Small signals from a probe needle run back along a brass core to a connector. This part carries the core, screens it and hangs from an arm. Datum: the core's axis and the holder's nose end.

- Core: 3 mm, reaching 31 in from the nose, inside an insulating sleeve of 6 mm that reaches 23 in. The sleeve must be held firmly and come out for service.
- Connector: screw-in SMA jack at the side, M5 × 0.5, 2.8 of thread. Its pin crosses the core 28 from the nose.
- Arm: flat foot, 4.5 above the axis, with an M3 thread 43 from the nose.
- The needle's tip is 6.5 below the axis; nothing here may reach the sample.
- The body must connect to the jack's shell.
- 120 a year, two per machine.

A metal block round the core is the screen, so I mill a bar of 6061-T6, 49 long, 10 wide and 9 high. Its underside is then 4.5 below the axis, 2 mm above the needle's tip. That is little, but the 6 mm sleeve already leaves walls of only 1.5 above and below.

From the nose I drill 6 mm for 23, then 4.4 mm to 34. The bare core so has 0.7 of air all round and 3 mm behind its end. At the side, the wall between face and bore is 5 − 2.2 = 2.8 mm, just the jack's thread. The holder is left bare, not anodised, so the shell makes contact with the body.

Two M2 set screws, 8 and 19 from the nose, grip the sleeve on the side away from the jack. The M3 screw to the arm comes from below, with its head sunk 3 mm; its hole lies well behind the end of the bore.

CAD program (CadQuery, mm):

```python
"""Probe holder. The screening body; x runs back from its nose end."""

import cadquery as cq

CLEARANCE = {2: 2.4, 2.5: 2.9, 3: 3.4, 4: 4.5, 5: 5.5, 6: 6.6}
COUNTERBORE = {2: 4.2, 2.5: 5, 3: 6, 4: 8, 5: 10}
BLOCK_SINK = 3  # depth of the counterbore for the screw to the arm
ARM_X = -42
ARM_LEG = 10
HOLDER_H = 9
HOLDER_W = 10
HOLDER_END = -80
SIGNAL_X = -52
SLEEVE_D = 6
SLEEVE_IN = 23
SLEEVE_SETS = (8, 19)
CORE_IN = 31
CORE_ROOM = 4.4
SIGNAL_THREAD = 5
SIGNAL_PITCH = 0.5

mouth = (0, 0, 0)
signal_port = (SIGNAL_X - HOLDER_END, HOLDER_W / 2, 0)
holder_bolt = (ARM_X + ARM_LEG / 2 - HOLDER_END, 0, -HOLDER_H / 2)

holder = (
    cq.Workplane("XY")
    .box(ARM_X + ARM_LEG + 1 - HOLDER_END, HOLDER_W, HOLDER_H, centered=(False, True, True))
    .faces("<X").workplane(origin=mouth)
    .hole(SLEEVE_D, SLEEVE_IN)
    .faces("<X").workplane(origin=mouth)
    .hole(CORE_ROOM, CORE_IN + 3)
    .faces(">Y").workplane(origin=signal_port)
    .hole(SIGNAL_THREAD, HOLDER_W / 2)
    .faces(">Y").workplane(origin=signal_port)
    .hole(SIGNAL_THREAD - SIGNAL_PITCH, HOLDER_W / 2 + 2)
    .faces("<Y").workplane(origin=(0, -HOLDER_W / 2, 0))
    .pushPoints([(x, 0) for x in SLEEVE_SETS])
    .hole(2, HOLDER_W / 2)
    .faces("<Z").workplane(origin=holder_bolt)
    .cboreHole(CLEARANCE[3], COUNTERBORE[3], BLOCK_SINK)
)

result = holder
```
